This beam carries a robot's two arms out over the mould. Datum: rail face x 0, underside z 0, y negative outward.

- Carriage plate below, to y -97: M8 at x -57, -20, y -86, 0, 86; 6 mm dowels (-57, 22), (-20, -22).
- Inside the root, on the bottom wall: two steel clamp bars, 20 x 196 x 10 mm, middles at x -57, -20, y 0, under the M8 heads.
- Two size 15 rails, 1,132 long, middle y -658, z 15 and 80, M4 every 60.
- Belt anchors: M5 at y -1,277, -40.5, z 37.5, 57.5.
- Stops on top: M6 at x -48, y -1,156, -1,170, -1,184, -162, -148, -134.
- Back: M5 at z 68, y -1,151, -1,127, -191, -167.
- Tray below: four M5, x -64, y -1,024 to -379.
- End plate at y -1,292: M6 at x -37.5, z 7, 88.
- Cap: M4 behind at y -1,284, z 20, 75; below at (-12, -1,241).

Loads: 353 N at y -1,084, 226 N at y -774. 500 yearly.

It is a cantilever that also rides on the carriage, so it must be stiff and light. A hollow 6063-T6 extrusion, 77 x 95 mm and 1,392 long, suits both. With I about 2.5 million mm⁴ it bends some 0.9 mm under the two arms.

Walls follow their threads: 8 mm behind the rails, 7 at the top under the stops, 6 at the bottom and 4 at the back. Two ports in the section give the end plate its M6 threads without added blocks.

An extruded face isn't straight enough for rails. Both seats are milled in one set-up, 2 mm deep, and the land left between them is the shoulder that lines the rails up.

The M8 screws go in from above, through 15 mm holes in the top wall, and hold the bottom wall only, under two steel bars that spread the load of their heads. Bending stress at the root stays near 15 MPa. The seats and the root's underside are masked when it is powder coated.

The part in CadQuery (millimetres):

```python
"""Kick beam."""

import cadquery as cq

BOTH = (-1, 1)
PRODUCT_KICK = 690
THREADS = {3: (0.5, 3.4, 5.5, 6.5, 2.5), 4: (0.7, 4.5, 7, 8, 3), 5: (0.8, 5.5, 8.5, 9.5, 4), 6: (1, 6.6, 10, 11, 5), 8: (1.25, 9, 13, 15, 6),
           10: (1.5, 11, 16, 18, 8), 12: (1.75, 13.5, 18, 20, 10), 20: (2.5, 22, 30, 33, 17)}
RAIL_PITCH = 60
GUIDES = {15: dict(w=15, h=15, waist=11, m=4, hole=4.5, head=7.5, sink=5.3, top=28, gap=4.3, wide=34, long=61.4, steel=39.4, along=26, across=26, deep=5),
          20: dict(w=20, h=17.5, waist=14.6, m=5, hole=6, head=9.5, sink=8.5, top=30, gap=4.6, wide=44, long=77.5, steel=50.5, along=36, across=32, deep=6)}
NARROW = 20
LEAD_IN = 0.5
BUFFERS = {15: (20, 4), 20: (25, 6), 30: (30, 8)}
DOWEL = 6
ANCHOR_TAIL = 24
ANCHOR_SLOT = 14
ANCHOR_SLOT_X = -13
TENSION_GAP = 4
ANCHOR_SEAT = (ANCHOR_SLOT - 5) / 2
STOP_SCREWS = (-8, -22, -36)
OVERRUN = 5
SWITCH_OVERRUN = 2
KICK_W, KICK_H, KICK_TIP, KICK_ROOT = 75, 95, -1292, 100
KICK_WALLS, KICK_LAND = (4, 8, 6, 7), 2  # far side, rail side, bottom, top; the land that milling leaves between the rails is their datum
KICK_RAILS, KICK_RAIL_L, KICK_RAIL_Y = (15, 80), 1132, -658
KICK_BELT_Z = KICK_H / 2
KICK_BELT_L = 1206
KICK_BELT_Y = KICK_TIP + TENSION_GAP + ANCHOR_TAIL
CLAMP_BAR_X = (-57, -20)
CLAMP_BAR_HOLES = (-86, 0, 86)
KICK_BOLTS, KICK_DOWELS = [(x, y) for x in CLAMP_BAR_X for y in CLAMP_BAR_HOLES], list(zip(CLAMP_BAR_X, (22, -22)))
KICK_STOP_X = -48
KICK_DOG = (40, 60)
KICK_DOG_Z = 68
KICK_DOG_PITCH = 24
KICK_PORTS = [(-KICK_W / 2, z) for z in (7, KICK_H - 7)]
KICK_CAP_Y = -1228
KICK_CAP_SCREW, KICK_CAP_SCREW_Z = 56, (20, 75)  # on the far side
KICK_CAP_UNDER = (13, -12)
KICK_TRAY_SCREWS = [(-64, -1024 + 215 * k) for k in range(4)]
ARM_Y = -314
KICK_STRIKER_Y = 102
KICK_STRIKER_W = (64, 24)
FLAT_SWITCH_EYE = 11


def tap_drill(m):
    return round(m - THREADS[m][0] + 0.01, 1)


def rail_holes(length):
    count = int((length - 14) // RAIL_PITCH) + 1
    return [RAIL_PITCH * (k - (count - 1) / 2) for k in range(count)]


def anchor_holes(width):
    return [(ANCHOR_SLOT_X, j * width / 2) for j in BOTH]


KICK_ENDS = [(ARM_Y - PRODUCT_KICK - KICK_STRIKER_Y, 1), (ARM_Y + KICK_STRIKER_Y, -1)]
KICK_STOPS = [(y - way * (KICK_STRIKER_W[1] / 2 + BUFFERS[20][0] + OVERRUN), way) for y, way in KICK_ENDS]
KICK_DOGS = [y - way * (FLAT_SWITCH_EYE + SWITCH_OVERRUN + KICK_DOG[0] / 2) for y, way in KICK_ENDS]


def belt_ends(start, length):
    return [(start, 1), (start + length, -1)]


def anchor_screws(width, start, length, fixed=1):
    """At the fixed end the screws bear on their slots' ends; at the other the tension screw holds the anchor, with 4 of take-up each way."""
    return [(s + way * (u - (way == fixed) * ANCHOR_SEAT), v) for s, way in belt_ends(start, length) for u, v in anchor_holes(width)]


far, near, bottom, top = KICK_WALLS
length = KICK_ROOT - KICK_TIP
anchors = [(y, KICK_BELT_Z + z) for y, z in anchor_screws(NARROW, KICK_BELT_Y, KICK_BELT_L, -1)]


def section():
    """The plane of the section at the root; it extrudes towards the tip."""
    return cq.Workplane("XZ", origin=(0, KICK_ROOT, 0))


# The extruded section, with one room and two screw ports
room = (
    section()
    .center((far - KICK_W - near) / 2, (bottom + KICK_H - top) / 2)
    .rect(KICK_W - far - near, KICK_H - bottom - top)
    .extrude(length)
    .edges("|Y").fillet(2)
    .cut(section().pushPoints(KICK_PORTS).circle(6 / 2 + 2.5).extrude(length))
)
land_z = (KICK_RAILS[0] + GUIDES[15]["w"] / 2, KICK_RAILS[1] - GUIDES[15]["w"] / 2)
land = (
    section()
    .center(KICK_LAND / 2, sum(land_z) / 2)
    .rect(KICK_LAND, land_z[1] - land_z[0])
    .extrude(length)
)
beam = (
    section()
    .center(-KICK_W / 2, KICK_H / 2)
    .rect(KICK_W, KICK_H)
    .extrude(length)
    .edges("|Y and <X").fillet(2)
    .union(land)
    .cut(room)
    .cut(section().pushPoints(KICK_PORTS).circle(tap_drill(6) / 2).extrude(length))
)

# Rail side
beam = (
    beam.copyWorkplane(cq.Workplane("YZ"))
    .pushPoints([(KICK_RAIL_Y + u, z) for z in KICK_RAILS for u in rail_holes(KICK_RAIL_L)])
    .circle(4 / 2).cutBlind(-near)
    .copyWorkplane(cq.Workplane("YZ", origin=(KICK_LAND, 0, 0)))
    .pushPoints(anchors)
    .circle(5 / 2).cutBlind(-(near + KICK_LAND))
)

# Far side
beam = (
    beam.copyWorkplane(cq.Workplane("YZ", origin=(-KICK_W, 0, 0)))
    .pushPoints([(y + j * KICK_DOG_PITCH / 2, KICK_DOG_Z) for y in KICK_DOGS for j in BOTH])
    .circle(5 / 2).cutBlind(far)
    .pushPoints([(KICK_CAP_Y - KICK_CAP_SCREW, z) for z in KICK_CAP_SCREW_Z])
    .circle(4 / 2).cutBlind(far)
)

# Top
beam = (
    beam.copyWorkplane(cq.Workplane("XY", origin=(0, 0, KICK_H)))
    .pushPoints([(KICK_STOP_X, y + way * u) for y, way in KICK_STOPS for u in STOP_SCREWS])
    .circle(6 / 2).cutBlind(-top)
    .pushPoints(KICK_BOLTS)
    .circle(THREADS[8][3] / 2).cutBlind(-top)  # for the screws and their driver
)

# Tip
beam = (
    beam.copyWorkplane(cq.Workplane("XZ", origin=(0, KICK_TIP, 0)))
    .pushPoints(KICK_PORTS)
    .circle(6 / 2).cutBlind(-16)
)

# Bottom
beam = (
    beam.copyWorkplane(cq.Workplane("XY"))
    .pushPoints(KICK_BOLTS)
    .circle(THREADS[8][1] / 2).cutBlind(bottom)
    .pushPoints(KICK_TRAY_SCREWS)
    .circle(5 / 2).cutBlind(bottom)
    .pushPoints([(KICK_CAP_UNDER[1], KICK_CAP_Y - KICK_CAP_UNDER[0])])
    .circle(4 / 2).cutBlind(bottom)
    .copyWorkplane(cq.Workplane("YX"))
    .pushPoints([(y, x) for x, y in KICK_DOWELS])
    .cskHole(DOWEL, DOWEL + 2 * LEAD_IN, 90, bottom)  # dowel holes with a lead-in
)

result = beam
```
